A white plastic cover disc, 3 mm thick, sits over each hub of a ride pod. It is held at four points, 180 mm from the centre, by M6 × 30 screws with flanges of 13.6 mm. At each point the disc has a 9.5 mm hole and must be held with its outer face 18 mm above a 12 mm metal hub plate, which has the M6 threads. The screws must stay tight through years of tumbling, yet the plastic creeps under pressure and grows more than the metal as the hall warms. Only the disc's own weight loads the joint. The stand-offs are seen through slots in the disc. Yearly quantity: 96.

A screw that clamps plastic soon works loose, so the screw must clamp metal only. I turn a stepped sleeve from 6061-T6 bar, 18.3 mm long with a 6.6 mm bore.

For the first 15 mm it is 14 mm across, and the disc rests on that shoulder. The last 3.3 mm is a 9 mm neck that stands through the disc's hole and ends 0.3 mm above its face. The screw's flange bears on the neck and overlaps the disc without squeezing it. A 3 mm neck would fail with any disc thicker than 3 mm, and one 5% over size is 3.15 mm: the flange would then clamp plastic, which creeps and can't slide as it grows. Under the flange, the 3.3 mm neck leaves that disc 0.15 mm of play, and a 3 mm disc 0.3 mm.

Round the neck there is 0.25 mm of play. ABS grows about 0.06 mm more per metre and degree than aluminium, so at a radius of 180 mm a change of 20 °C needs about 0.2 mm.

The M6 × 30 screw passes the 18.3 mm sleeve and reaches 11.7 mm into the 12 mm plate. Bare aluminium is clean enough to be seen and needs no paint.

The part in CadQuery (millimetres):

```python
"""Disc sleeve."""

import cadquery as cq

RIM_T = 3
NECK_PROUD = 0.3  # keeps the screw's flange off a cover that is over size
COVER_HOLE = 9.5
HUB_X = 550
HUB_T = 12
DISC_X = 553
DISC_H = 27
CLEAR = {3: 3.4, 4: 4.5, 5: 5.5, 6: 6.6, 8: 9, 10: 11, 12: 13.5, 16: 17.5}


def cover_pillar(length):
    """Its neck stands through the cover and just proud of it, so the screw bears on metal. The length is to the cover's face."""
    bore, neck = CLEAR[6] / 2, COVER_HOLE / 2 - 0.25
    top = length + NECK_PROUD
    return (
        cq.Workplane("XY")
        .circle(7)
        .extrude(length - RIM_T)
        .faces(">Z")
        .workplane()
        .circle(neck)
        .extrude(top - (length - RIM_T))
        .faces(">Z")
        .workplane()
        .hole(2 * bore)
    )


def make_disc_sleeve():
    return cover_pillar(DISC_X + DISC_H - HUB_X - HUB_T)


result = make_disc_sleeve()
```
